On stairs, a step's edge pushes the lower run of a robot's track upward between its two wheels. This part backs the track there, and a battery pack stands on it. Heights are from the ground, distances out from the hull's side wall.

- Wall: five M4 threads at height 46.5, 60 mm apart, the middle one halfway between the axles.
- Track: 50 mm wide, from 8 to 58 mm out; the tips of its inner teeth run at height 16.4. It must not wander toward the hull.
- Wheels: axles 440 mm apart at height 85, flanges 150 mm across.
- Battery: 1.3 kg, 160 mm long, its middle 54 mm ahead of the part's; underside at height 57.2. It reaches from the wall to 58 mm out, and two thumb screws on posts from the wall keep it from tipping.
- Load: 200 N from a step's edge anywhere along the part, with the track sliding over it in grit and water.
- 200 a year, one shape for both sides of the robot.

The track slides on this part, so I choose acetal: it runs on wet rubber without grease and doesn't corrode. At 200 a year it is milled from plate.

It is 264 mm long, which leaves 18 mm to the wheel flanges, and its lower ends are rounded at 14 mm to lead the teeth in. The underside lies 0.2 mm above the tooth tips. A 17 mm thick web stands against the hull, takes the five screws and carries the battery on its top edge at height 57. Below height 39, 1 mm above the hull's underside, its back is cut away by 4 mm, which leaves 13.

From the web a 6 mm sole reaches out to 43 mm, 10 past the track's middle. With 200 N at its edge, spread over 40 mm of length, it sees 200 × 26 / 240 = 22 MPa, about a third of acetal's yield. A 3 mm lip hangs 5.5 mm below the sole, 1 mm from the track's inner edge, and guides it. Four slots lighten the web. The shape is symmetrical end to end, so it fits either side.

CAD program (CadQuery, mm):

```python
"""Skid. It backs the track's lower run on stairs, and the battery stands on it.

x runs along the track from the part's middle, y up from the ground, z outward from the robot's middle; the hull's side wall is at z = 103.
"""

import cadquery as cq

CLEAR = {2: 2.4, 2.5: 2.9, 3: 3.4, 4: 4.5, 5: 5.5, 6: 6.6}  # ISO 273 medium
HULL_X = 103
GROUND_CLEARANCE = 38
AXLE_Z = 85
WHEEL_R = 71
BELT_TOOTH = 2.4
MAIN_WHEEL = (110.5, 161.5)
BELT_PLAY = 0.5
SKID_HALF, SKID_OUT, SKID_TOP, SKID_SCREWS = 132, 120, 57, [(k * 60, 46.5) for k in range(-2, 3)]
SKID_SOLE, SOLE_T, SKID_LIP = 146, 6, (3, 5.5)  # the sole reaches 10 past the track's middle; a lip, thick and deep, guides its inner edge


def block(xs, ys, zs):
    """A box between two x, two y and two z."""
    return cq.Workplane("XY", origin=(xs[0], ys[0], zs[0])).box(
        xs[1] - xs[0], ys[1] - ys[0], zs[1] - zs[0], centered=False
    )


low, edge, (thick, deep) = AXLE_Z - WHEEL_R + BELT_TOOTH + 0.2, MAIN_WHEEL[0] - BELT_PLAY, SKID_LIP

skid = (
    block((-SKID_HALF, SKID_HALF), (low, SKID_TOP), (HULL_X, SKID_SOLE))
    .edges("|Z and <Y").fillet(14)
    .edges("|Z and >Y").fillet(3)
)
skid = skid.cut(block((-SKID_HALF, SKID_HALF), (0, GROUND_CLEARANCE + 1), (HULL_X, edge - thick)))
skid = skid.cut(
    block((SOLE_T - SKID_HALF, SKID_HALF - SOLE_T), (low + SOLE_T, SKID_TOP), (SKID_OUT, SKID_SOLE))
    .edges("|Z").fillet(14 - SOLE_T)
)
skid = skid.cut(block((-SKID_HALF, SKID_HALF), (low + 15, SKID_TOP), (SKID_OUT, SKID_SOLE)))

half = [(SKID_HALF - 36, low - deep), (SKID_HALF - 2, low + 7)]
lip = (
    cq.Workplane("XY", origin=(0, 0, edge - thick))
    .polyline(half + [(-x, y) for x, y in reversed(half)]).close()
    .extrude(thick)
    .edges("|Z and <Y").fillet(20)
)
skid = skid.union(lip)

slots = (
    cq.Workplane("XY", origin=(0, 0, HULL_X))
    .pushPoints([(x + 30, low + SOLE_T + 8) for x, _ in SKID_SCREWS[:-1]])
    .slot2D(34 + 15, 15)
    .extrude(SKID_OUT)
)
screws = (
    cq.Workplane("XY", origin=(0, 0, HULL_X))
    .pushPoints(SKID_SCREWS)
    .circle(CLEAR[4] / 2)
    .extrude(SKID_OUT)
)

result = skid.cut(slots).cut(screws)
```
